A slit plastic socket is drawn onto a prosthesis tube by one M8 screw through two ears. This part receives the screw's thread at the far ear. Sizes are from the screw's axis and the ear's flat seat.

- The screw's clearance hole in the ear is 8.5 mm across. Its tip reaches 5.4 mm past the seat.
- The seat extends 6.4 mm to the rear, 14.2 mm up and 15.5 mm down. Its lower rear corner is rounded by about 11 mm.
- A straight upright wall stands 8.65 mm ahead of the axis.
- The screw is tightened to 10 N·m and pulls with 6.25 kN. It is undone and retightened at fittings, with one key and no second tool.
- Keep the pressure on the glass-filled plastic near 20 MPa.
- Clothing rubs over the outside.
- Wet, outdoor use, also in salt water. Yearly need: 1,500.

A standard nut would press too hard on the plastic and would need a spanner. A plate of 14.5 × 28 mm spreads the pull over about 318 mm² after the hole and corners: 6,250 / 318 = 20 MPa. Its long front edge lies 0.15 mm from the wall, so it cannot turn with the screw.

The thickness is 5.5 mm, which uses all the thread that the screw offers and leaves the tip just below the face. That is a short M8 thread for repeated tightening, so the plate is 420 stainless steel, hardened after tapping, to resist stripping and galling. Salt water is its weak spot, for 420 pits there sooner than 316 does. So the plate is passivated after hardening, the user rinses it with fresh water after the sea, and a pitted plate is replaced at the next fitting.

I have it investment cast, because the outline then costs nothing: an 11 mm radius follows the ear's lower rear corner, and the outer rim is rounded by 1.5 mm for clothing. Only the hole is drilled and tapped.

The part in build123d (millimetres):

```python
"""Nut plate."""

from build123d import *

DRAFT = 0.7
CLAMP = (-29, 19.5)
CLAMP_SCREW = (8, 40)
NUT_PLATE_X, NUT_PLATE_Z, NUT_PLATE_T = (-35, -20.5), (5.5, 33.5), 5.5


def upward(z):
    return Plane.XY.offset(z)


def outline(*corners):
    """A polygon; a third number rounds that corner."""
    area = sum(a[0] * b[1] - b[0] * a[1] for a, b in zip(corners, corners[1:] + corners[:1]))
    with BuildSketch() as sketch:
        Polygon(*[c[:2] for c in (corners if area > 0 else corners[::-1])], align=None)
        for c in corners:
            if len(c) > 2:
                fillet(sketch.vertices().sort_by_distance((c[0], c[1], 0))[0], c[2])
    return sketch.sketch


def drafted(sketch, plane, depth, angle=DRAFT):
    """The sketch drawn out from the plane, narrowing by the draft."""
    with BuildPart() as prism:
        for face in sketch.faces():
            extrude(face, depth, dir=(0, 0, 1), taper=angle)
    return prism.part.moved(plane.location)


def nut_plate_casting():
    """About the clamp screw, with x forward and y down; it lies on the ear's seat at z = 0."""
    (x0, x1), (z0, z1) = (x - CLAMP[0] for x in NUT_PLATE_X), (z - CLAMP[1] for z in NUT_PLATE_Z)
    with BuildPart() as plate:
        add(drafted(outline((x0, -z0, 11), (x1, -z0, 2), (x1, -z1, 2), (x0, -z1, 4)), upward(0), NUT_PLATE_T, 0))
        fillet(plate.edges().group_by(Axis.Z)[-1], 1.5)
    return plate.part


with BuildPart() as plate:
    add(nut_plate_casting())
    Cylinder(CLAMP_SCREW[0] / 2, 3 * NUT_PLATE_T, mode=Mode.SUBTRACT)

result = plate.part
```
